This is the middle of a micro servo's case: it holds the drive and stops the output. Datum: centre of its upper face, x toward the motor, z up. The bottom cover meets it at z −12.

- Output axis, x −6.6: 4 mm bush, z −6.9 to −3.9; 7 mm potentiometer, top z −7.7, 1.6 mm key toward −x. A shaft rib, radius 3.4 mm, width 1.5, reaching z −3.8, stops 95° either side of −x at 0.47 N m.
- Gear pins: 1.5 mm at x −1.65, foot z −4.15; 1 mm at x 2.85, foot z −4.85. Lowest 7.24 mm wheels: z 0.05 and −0.7.
- Motor: 7 mm can, x 7.25, face z −1.6, 2.5 mm nose, locating hole x 9.55.
- Each cover: four M1 screws, x ±10.55, y ±3.45.
- Board top: z −13.75.

Frame cut-out 23.6 × 9.4 mm. Dry use; 200,000 a year.

One moulding in PA6-GF30 holds the motor, the pins' lower ends and the output's lower bearing. Walls and gear deck are 0.8 mm thick, 0.7 mm beside the wheels. Between the 1 mm pin's hole and the motor's pocket the wall thins to 0.3 mm; the first mouldings must show that it fills there. With 0.6° of draft the outside grows to 23.45 × 9.25 mm at the lower seam, which still passes the cut-out.

The rib swings in a well and lands on flat faces, 3 mm deep, with a mean lever of 2.65 mm. At 0.47 N m that is 177 N on 3.9 mm², or 45 MPa. The wall behind the faces is about 1.1 mm thick.

Bosses carry the pins below the deck, and a rib ties the 1.5 mm pin's boss to the bush's. The motor's nose enters a pilot hole, and a pip in its locating hole fixes its angle. Ribs round the potentiometer take its key between them.

Corner lips, 1 mm high, locate the top cover. Four pegs reach down to hold the board.

The part in FreeCAD (millimetres):

```python
"""Body. Origin: middle of the upper seam."""

import math
import FreeCAD as App
import Part
from FreeCAD import Vector

CASE_L, CASE_W, CASE_R = 23.2, 9.0, 0.9
BOTTOM_H, BODY_H, TOP_H = 4.4, 12.0, 5.7
WALL, TRAY_WALL = 0.8, 0.65  # the glass-filled body and top cover, and the unloaded bottom cover
DRAFT = 0.6
SLOPE = math.tan(math.radians(DRAFT))
BODY_FLARE = BODY_H * SLOPE
FLOOR_R = 0.2
LEAD_IN, FINE_LEAD = 0.3, 0.15  # where walls are too thin for the first, both parts of a fit have the second
SLIP = 0.05  # play a side at lips, pegs and glued seats
SCREW_X, SCREW_Y = 10.55, 3.45
SCREW_L = 8.0
HEAD_SEAT = 0.4
CLEAR_D, PILOT_D, PILOT_SPARE = 1.1, 0.8, 0.6
BOSS_R = 1.0
PEG = 0.9  # square pegs that locate the bottom cover
PEG_X = [BOSS_R + SLIP + PEG / 2 - SCREW_X, 4.4]  # one pair against the screw bosses, one short of the motor
LIP_FROM, LIP_GAP, LIP_H = 8.6, 3.0, 1.0  # corner lips that locate the top cover and pass the torque to it
CORNERS = [(sx, sy) for sx in (-1, 1) for sy in (-1, 1)]
SCREWS = [(sx * SCREW_X, sy * SCREW_Y) for sx, sy in CORNERS]
CAP_Z = 10.8
LABEL_T = 0.1
STAGES = [(0.2, 9, 35, 0.5), (0.2, 10, 35, 0.5), (0.2, 12, 33, 0.8), (0.2, 10, 35, 1.8), (0.3, 10, 23, 3.0)]
CENTRES = [module * (pinion + wheel) / 2 for module, pinion, wheel, _ in STAGES]
OUTPUT_X = -6.6
PIN_A_X = OUTPUT_X + CENTRES[4]
PIN_B_X = PIN_A_X + CENTRES[3]
MOTOR_X = PIN_B_X + CENTRES[0]
PIN_A_D, PIN_A_L, PIN_B_D, PIN_B_L = 1.5, 14.0, 1.0, 10.0
PRESS, PIN_FLOAT = 0.01, 0.15  # pins and ball bearing in the case, light enough for glass-filled nylon; blind sockets shut the pins in, with end room
WHEEL_GAP = 0.25
WHEEL_ROOM = 7.6  # the side walls are hollowed to this round the largest wheels
END_FLOAT = 0.15  # of each stack of two gears
END_PLAY = END_FLOAT / 3  # at each thrust face of a stack
DECK_Z, PAD_H = -0.8, 0.05  # the body's gear deck
WHEEL_Z = [DECK_Z + PAD_H + END_PLAY + WHEEL_GAP * k + sum(stage[3] for stage in STAGES[:k]) for k in range(4)]
PAD_A_D, PAD_B_D, PAD_A_FLAT = PIN_A_D + 2 * WALL, PIN_B_D + 2 * WALL, 0.4  # thrust pads and bosses round the gear pins
SOCKET_SKIN = 0.3  # over pin B, under the label
OUTPUT_Z = WHEEL_Z[3] + STAGES[3][3] + WHEEL_GAP  # underside of the output wheel
PIN_A_TOP, PIN_B_TOP = CAP_Z - WALL - PIN_FLOAT, TOP_H - LABEL_T - SOCKET_SKIN - PIN_FLOAT
PIN_A_FOOT, PIN_B_FOOT = PIN_A_TOP - PIN_A_L, PIN_B_TOP - PIN_B_L
TAB_R, TAB_W, TAB_H, WELL_GAP = 3.45, 1.6, 3.0, 0.15  # the stop tab is a rib down the stem, whose end swings in a well of the deck
TAB_Z = DECK_Z - TAB_H
OUTPUT_FLOAT = 0.1  # the ball bearing locates the output; a hard push on the horn sets it down on the bush
WELL_R, WELL_Z = TAB_R + WELL_GAP, TAB_Z - OUTPUT_FLOAT
STOP_WALL = 1.3  # behind the well's two stop faces, where it is thickest
BUSH_D = 4.0
BUSH_L = 3.0
BUSH_CHAMFER = 0.2
BUSH_PRESS, LEDGE_HOLE = 0.04, 3.4
BUSH_Z = WELL_Z - BUSH_L
TRAVEL = 95  # to each stop; the pulse commands 90 of it
MOTOR_D = 7.0
MOTOR_L = 12.0
MOTOR_NOSE_D = 2.5
MOTOR_Z = DECK_Z - WALL
NOSE_PLAY = 0.01
PIP_X, PIP_D, PIP_H = 2.3, 0.8, 0.4  # one pip under the deck enters a hole in the motor's face, and so clocks its tags to the board
MOTOR_SEAT = 5.0
CRADLE_BEVEL = 2.1  # the cradle's corners run out inside the ribs of the side walls
POT_D = 7.0
POT_KEY_W = 1.6
POT_PLAY, POT_SEAT = 0.1, 1.4  # a side, filled with adhesive once the shaft has centred it; the depth of the ribs round it
POT_Z = BUSH_Z - WALL
MOTOR_GAP = 0.15
BOARD_Z = MOTOR_Z - MOTOR_L - MOTOR_GAP  # its upper face; the bridge stands on it, the other parts hang below
ORIGIN, X, Y, Z = Vector(0, 0, 0), Vector(1, 0, 0), Vector(0, 1, 0), Vector(0, 0, 1)


def polar(radius, angle):
    return radius * math.cos(angle), radius * math.sin(angle)


def outline(pieces, z):
    """A closed wire: corners of one point and arcs of three, joined by straight lines."""
    pieces = [[Vector(x, y, z) for x, y in piece] for piece in pieces]
    edges = []
    for piece, following in zip(pieces, pieces[1:] + pieces[:1]):
        if len(piece) == 3:
            edges.append(Part.Arc(*piece).toShape())
        edges.append(Part.LineSegment(piece[-1], following[0]).toShape())
    return Part.Wire(edges)


def all_round(quarter):
    """The pieces of an outline's first quarter, mirrored to all four."""
    pieces = []
    for sx, sy in ((1, 1), (-1, 1), (-1, -1), (1, -1)):
        mirrored = [[(sx * x, sy * y) for x, y in piece] for piece in quarter]
        if sx * sy < 0:
            mirrored = [piece[::-1] for piece in mirrored[::-1]]
        pieces += mirrored
    return pieces


def rounded_rectangle(length, width, radius, z):
    x, y, bend = length / 2, width / 2, radius * (1 - math.sqrt(0.5))
    return outline(all_round([[(x, y - radius), (x - bend, y - bend), (x - radius, y)]]), z)


def case_outline(z, flare=0.0):
    return rounded_rectangle(CASE_L + 2 * flare, CASE_W + 2 * flare, CASE_R + flare, z)


def room_outline(z, flare=0.0, inset=0.0):
    """The inside of the case, between its walls and screw bosses."""
    x, y = CASE_L / 2 - WALL + flare - inset, CASE_W / 2 - WALL + flare - inset
    r = BOSS_R + inset
    bend = r * math.sqrt(0.5)
    boss = [(SCREW_X, SCREW_Y - r), (SCREW_X - bend, SCREW_Y - bend), (SCREW_X - r, SCREW_Y)]
    return outline(all_round([[(x, SCREW_Y - r)], boss, [(SCREW_X - r, y)]]), z)


def stop_outline(z, grow=0.0):
    """What the stop tab leaves of the well's round; the tab's flanks land flat on the two straight faces."""
    past = math.radians(TRAVEL - 90)
    apex = OUTPUT_X + (TAB_W / 2 - (OUTPUT_Z - DECK_Z) * SLOPE - grow) / math.cos(past)
    run, rise = polar(2 * WELL_R, math.pi / 2 - past)
    return outline([[(apex, 0)], [(apex + run, -rise)], [(apex + 2 * WELL_R, 0)], [(apex + run, rise)]], z)


def cradle_outline(z, inset=0.0):
    x1, x2, y = back + inset, horn - inset, side - inset
    bevel = CRADLE_BEVEL - (2 - math.sqrt(2)) * inset
    return outline([[(x1, bevel - y)], [(x1 + bevel, -y)], [(x2, -y)], [(x2, y)], [(x1 + bevel, y)], [(x1, y - bevel)]], z)


def prism(wire, height):
    return Part.Face(wire).extrude(Vector(0, 0, height))


def tapered(wide, narrow):
    """The solid between two like outlines."""
    return Part.makeLoft([wide, narrow], True, True)


def tapered_block(x1, x2, y1, y2, top, foot):
    """A block that narrows by the draft from its top to its foot."""
    ends = []
    for z, i in ((top, 0.0), (foot, (top - foot) * SLOPE)):
        ends.append(outline([[(x1 + i, y1 + i)], [(x2 - i, y1 + i)], [(x2 - i, y2 - i)], [(x1 + i, y2 - i)]], z))
    return tapered(*ends)


def edges_at(shape, z):
    return [e for e in shape.Edges if all(abs(v.Z - z) < 1e-4 for v in e.Vertexes)]


under, well_under = MOTOR_Z, WELL_Z - WALL
pot_mouth, motor_mouth = POT_Z - POT_SEAT, MOTOR_Z - MOTOR_SEAT
end, side = (CASE_L - WALL) / 2, (CASE_W - WALL) / 2
bush_boss = BUSH_D / 2 + WELL_GAP + WALL

body = tapered(case_outline(-BODY_H, BODY_FLARE), case_outline(0))
body = body.cut(prism(room_outline(0), DECK_Z))
for x in (PIN_A_X, PIN_B_X):
    body = body.cut(Part.makeCylinder(WHEEL_ROOM / 2, -DECK_Z, Vector(x, 0, DECK_Z)))
room = tapered(room_outline(-BODY_H, BODY_FLARE), room_outline(under, BODY_FLARE, (BODY_H + under) * SLOPE))
body = body.cut(room.makeFillet(FLOOR_R, edges_at(room, under)))

# cradle of the motor: a cross wall round the can's inner half
back, horn = MOTOR_X - MOTOR_D / 2 - WALL, MOTOR_X + WALL
body = body.fuse(tapered(cradle_outline(under), cradle_outline(motor_mouth, MOTOR_SEAT * SLOPE)))

# shell of the well: its floor, and the cross wall behind the stop faces; beyond that wall the deck is hollow underneath
body = body.fuse(tapered_block(-end, OUTPUT_X + TAB_W / 2 + STOP_WALL, -side, side, under, well_under))

# bosses of the bush and the gear pins, their seams turned into the ribs; a rib ties pin A's to the bush's
for x, r, foot, turn in (
    (OUTPUT_X, bush_boss, POT_Z, 90),
    (PIN_A_X, PAD_A_D / 2, PIN_A_FOOT - WALL, 180),
    (PIN_B_X, PAD_B_D / 2, PIN_B_FOOT - WALL, 0),
):
    base = Vector(x, 0, foot)
    boss = Part.makeCone(r - (under - foot) * SLOPE, r, under - foot, base)
    boss.rotate(base, Z, turn)
    body = body.fuse(boss)
body = body.fuse(tapered_block(OUTPUT_X, PIN_A_X, -STOP_WALL / 2, STOP_WALL / 2, under, PIN_A_FOOT - WALL))

# ribs from the bush's boss to the walls; they end round the potentiometer, and the two on the end wall take its key between them
ribs = [tapered_block(OUTPUT_X - WALL / 2, OUTPUT_X + WALL / 2, -side, side, well_under, pot_mouth)]
for k in (-1, 1):
    y = k * (POT_KEY_W + WALL + SLIP) / 2
    ribs.append(tapered_block(-end, OUTPUT_X - BUSH_D / 2, y - WALL / 2, y + WALL / 2, well_under, pot_mouth))
for rib in ribs:
    body = body.fuse(rib)

# lips that enter the top cover, one round each screw boss, clear of the stop tab
sweep_room = Part.makeCylinder(WELL_R + SLIP, LIP_H - DECK_Z, Vector(-OUTPUT_X, 0, DECK_Z))
lip_foot = Part.makeBox(end - LIP_FROM, side - LIP_GAP / 2, -DECK_Z, Vector(LIP_FROM, LIP_GAP / 2, DECK_Z))
lip_foot = lip_foot.cut(sweep_room)
lip = Part.makeBox(
    CASE_L / 2 - WALL - SLIP - LIP_FROM, CASE_W / 2 - WALL - SLIP - LIP_GAP / 2, LIP_H, Vector(LIP_FROM, LIP_GAP / 2, 0)
)
lip = lip.cut(sweep_room).cut(Part.makeCylinder(BOSS_R + SLIP, LIP_H, Vector(SCREW_X, SCREW_Y, 0)))
lip = lip.makeChamfer(FINE_LEAD, edges_at(lip, LIP_H))
for part in (lip_foot, lip):
    lips = [part]
    lips += [s.mirror(ORIGIN, X) for s in lips]
    lips += [s.mirror(ORIGIN, Y) for s in lips]
    body = body.fuse(lips)

# pockets of the motor and the potentiometer, their seams turned clear of the walls
for x, r, mouth, floor in (
    (MOTOR_X, MOTOR_D / 2 + SLIP, motor_mouth, MOTOR_Z),
    (OUTPUT_X, POT_D / 2 + POT_PLAY, pot_mouth, POT_Z),
):
    bore = r + (floor - mouth) * SLOPE
    base = Vector(x, 0, mouth)
    pocket = Part.makeCone(bore, r, floor - mouth, base)
    pocket.rotate(base, Z, 30)
    body = body.cut(pocket)
    lead = Part.makeCone(bore + FINE_LEAD, bore - FINE_LEAD, 2 * FINE_LEAD, base)
    body = body.cut(lead.common(prism(room_outline(mouth), 2 * FINE_LEAD)))

# ribs down the side walls; they end as pegs in the bottom cover, which hold the board down
into_wall, grow = 0.3, (BODY_H + under) * SLOPE  # the ribs are widened into the walls and the screw bosses
wide = PEG + into_wall
rib = tapered(
    rounded_rectangle(wide + 2 * grow, wide + 2 * grow, FLOOR_R + grow, under),
    rounded_rectangle(wide, wide, FLOOR_R, -BODY_H),
)
peg = prism(rounded_rectangle(PEG, PEG, FLOOR_R, BOARD_Z), -BODY_H - BOARD_Z)
peg = peg.makeChamfer(FINE_LEAD, edges_at(peg, BOARD_Z))
peg_y = CASE_W / 2 - TRAY_WALL + BODY_FLARE - SLIP - PEG / 2
places = [(x, k) for x in PEG_X for k in (-1, 1)]
body = body.fuse([rib.translated(Vector(x - into_wall / 2, k * (peg_y + into_wall / 2), 0)) for x, k in places])
body = body.fuse([peg.translated(Vector(x, k * peg_y, 0)) for x, k in places])

# pilot hole for the motor's nose, and the pip that clocks the motor
nose = (MOTOR_NOSE_D + NOSE_PLAY) / 2
base = Vector(MOTOR_X, 0, MOTOR_Z)
body = body.cut(Part.makeCylinder(nose, DECK_Z - MOTOR_Z, base))
body = body.cut(Part.makeCone(nose + FINE_LEAD, nose, FINE_LEAD, base))
pip = Part.makeCylinder(PIP_D / 2, PIP_H, Vector(MOTOR_X + PIP_X, 0, MOTOR_Z - PIP_H))
body = body.fuse(pip.makeChamfer(FINE_LEAD, edges_at(pip, MOTOR_Z - PIP_H)))

# well of the stop tab, and the bush's way in
depth = DECK_Z - WELL_Z
narrowing = depth * SLOPE
base = Vector(OUTPUT_X, 0, WELL_Z)
well = Part.makeCone(WELL_R - narrowing, WELL_R, depth, base)
body = body.cut(well.cut(tapered(stop_outline(WELL_Z, narrowing), stop_outline(DECK_Z))))
way_in = Part.makeCone(BUSH_D / 2 + WELL_GAP - narrowing, BUSH_D / 2 + WELL_GAP, depth, base)
way_in.rotate(base, Z, 180)
body = body.cut(way_in)

# seat of the bush, which stops on a ledge
seat = (BUSH_D - BUSH_PRESS) / 2
body = body.cut(Part.makeCylinder(seat, BUSH_L, Vector(OUTPUT_X, 0, BUSH_Z)))
body = body.cut(Part.makeCone(seat, seat + LEAD_IN - BUSH_CHAMFER, FINE_LEAD, Vector(OUTPUT_X, 0, WELL_Z - FINE_LEAD)))
body = body.cut(Part.makeCylinder(LEDGE_HOLE / 2, WELL_Z - POT_Z, Vector(OUTPUT_X, 0, POT_Z)))

# thrust pads under the two lowest gears, and the pins' holes; pad A is open toward the first wheel
pad_a, pad_b = WHEEL_Z[1] - END_PLAY, WHEEL_Z[0] - END_PLAY
pad = Part.makeCylinder(PAD_A_D / 2, pad_a - DECK_Z, Vector(PIN_A_X, 0, DECK_Z))
pad = pad.cut(Part.makeBox(PAD_A_D, 2 * PAD_A_D, 4, Vector(PIN_A_X + PAD_A_FLAT, -PAD_A_D, DECK_Z - 2)))
body = body.fuse(pad)
body = body.fuse(Part.makeCylinder(PAD_B_D / 2, PAD_H, Vector(PIN_B_X, 0, DECK_Z)))
for x, d, mouth, foot in ((PIN_A_X, PIN_A_D, pad_a, PIN_A_FOOT), (PIN_B_X, PIN_B_D, pad_b, PIN_B_FOOT)):
    r = (d - PRESS) / 2
    body = body.cut(Part.makeCylinder(r, mouth - foot, Vector(x, 0, foot)))
    body = body.cut(Part.makeCone(r, r + FINE_LEAD, FINE_LEAD, Vector(x, 0, mouth - FINE_LEAD)))

# pilot holes for the thread-forming screws
sink = (CLEAR_D - PILOT_D) / 2 / math.tan(math.radians(60 / 2))
for z, way, cover_h in ((0, Vector(0, 0, -1), TOP_H), (-BODY_H, Vector(0, 0, 1), BOTTOM_H)):
    for x, y in SCREWS:
        base = Vector(x, y, z)
        body = body.cut(Part.makeCylinder(PILOT_D / 2, SCREW_L - cover_h + HEAD_SEAT + PILOT_SPARE, base, way))
        body = body.cut(Part.makeCone(CLEAR_D / 2, PILOT_D / 2, sink, base, way))

result = body.removeSplitter()
Part.show(result)
```
